- Ring side of a universal joint between a ring and a motor-driven strut.
- Datum: the joint's pivot. The ring's face lies 19 mm from it.
- Ring: 8 mm hole. An M6 shoulder screw comes from the far side; its shoulder leaves the last 3.5 mm of the hole free, and its thread ends 11.5 mm from the pivot.
- The joint's centre block is 8 mm wide. Its 4.5 mm pin, 13 mm long, turns in this part.
- The strut's own fork, 14 mm across, swings past at right angles, up to 50° off axis. Its ears are 6 mm wide and 8.06 mm apart, and end 3 mm beyond the pivot; its slot is 7.9 mm deep from the pivot.
- Load: 450 N along the strut, either way. Play at the pin and beside the block: 0.02 mm each.
- It must be held at any chosen angle while the screw is tightened.
- Greased, and wiped with disinfectant. Needed: 120 a year.

The pin turns directly in the ears, with about 2.1 mm of bearing in each: 450 / (4.5 × 2 × 2.1) = 24 MPa. That and the 0.02 mm of play call for a hard surface, so I use 420 stainless, hardened, with the 8.02 mm slot and the 4.52 mm hole ground afterwards.

The hub is turned to 14 mm and tapped M6. A 7.9 mm pilot, 3 mm long, centres it in the free end of the ring's hole. Two flats, 12 mm apart, take a spanner, so the fork keeps its angle while the screw is tightened. The ears are 7 mm wide with rounded ends, and the slot is 7.9 mm deep from the pivot, which clears the ends of the other fork's ears, 7.6 mm from it. The long inner edges of the ears have a 0.3 mm chamfer. Left sharp, they keep the joint from reaching 50° in every direction: with about 35° on this pin and 38° on the other, they overlap the inner edges of the other fork's ears by 0.05 mm. With the chamfer the ears clear each other by 0.11 mm, which is more than the joint's play. It ends 1.6 mm short of the ears' root fillets, where they bend most. The pin hole has a lead-in on one side for assembly.

CAD program (OpenSCAD, mm):

```openscad
// Fork. Hardened joint fork for either ring. Its pilot stands in the ring's hole, and a spanner holds it on its flats while the screw is tightened.

$fn = 96;

FORK_D = 14;
FORK_LONG = 19;
FORK_SLOT = 8.02;
FORK_DEEP = 7.9;
FORK_FLATS = 12;
FORK_THREAD = 6;
FORK_PILOT = 7.9;  // the pilot stands in the ring's hole
FORK_PILOT_LONG = 3;
EAR_R = 3;
EAR_ROOT = 2.3;
LEAD_IN = 0.4;
RING_EAR = 3.5;
RING_EAR_HOLE = 4.52;  // the cross pin turns in both ears
EAR_EDGE = 0.3;  // chamfer on the ears' long inner edges, which clears the strut's fork at 50 degrees
EAR_EDGE_TO = 4;  // it ends short of the ears' roots
eps = 0.01;

FORK_TOP = FORK_LONG + FORK_PILOT_LONG;

// Half sections (radius, z), to revolve about z. The blank runs 1 past the ears' ends, which fork_waste rounds.
FORK_OUT = [
    [0, -RING_EAR - 1],
    [FORK_D / 2, -RING_EAR - 1],
    [FORK_D / 2, FORK_LONG - 0.3],
    [FORK_D / 2 - 0.3, FORK_LONG],
    [FORK_PILOT / 2, FORK_LONG],
    [FORK_PILOT / 2, FORK_TOP - 0.4],
    [FORK_PILOT / 2 - 0.4, FORK_TOP],
    [0, FORK_TOP]
];
FORK_IN = [
    [0, FORK_DEEP - 1],
    [FORK_THREAD / 2, FORK_DEEP - 1],
    [FORK_THREAD / 2, FORK_TOP - 0.1],
    [FORK_THREAD / 2 + 0.1 + eps, FORK_TOP + eps],
    [0, FORK_TOP + eps]
];

// What is taken off a fork's end to leave two round ears with their pin hole, led in from +y.
module fork_waste(ear, hole, slot) {
    rotate([90, 0, 0])
        linear_extrude(2 * FORK_D, center = true) {
            offset(r = EAR_ROOT) offset(delta = -EAR_ROOT)
                difference() {
                    translate([-FORK_D, -2 * FORK_DEEP])
                        square([2 * FORK_D, 3 * FORK_DEEP]);
                    translate([0, FORK_DEEP])
                        offset(r = EAR_R)
                            square([2 * (ear - EAR_R), 2 * (FORK_DEEP + ear - EAR_R)], center = true);
                }
            circle(d = hole);
        }
    cube([2 * FORK_D, slot, 2 * FORK_DEEP], center = true);
    translate([0, FORK_D / 2 + eps, 0])
        rotate([90, 0, 0])
            cylinder(h = 2 * LEAD_IN + eps, r1 = hole / 2 + LEAD_IN + eps, r2 = hole / 2 - LEAD_IN);
}

intersection() {
    difference() {
        rotate_extrude() polygon(FORK_OUT);
        rotate_extrude() polygon(FORK_IN);
        fork_waste(RING_EAR, RING_EAR_HOLE, FORK_SLOT);
        for (x = [-1, 1], y = [-1, 1])
            translate([x * RING_EAR, y * FORK_SLOT / 2, 0])
                rotate([0, 0, 45])
                    cube([sqrt(2) * EAR_EDGE, sqrt(2) * EAR_EDGE, 2 * EAR_EDGE_TO], center = true);
    }
    cube([FORK_FLATS, FORK_D + 2, 4 * FORK_LONG], center = true);
}
```
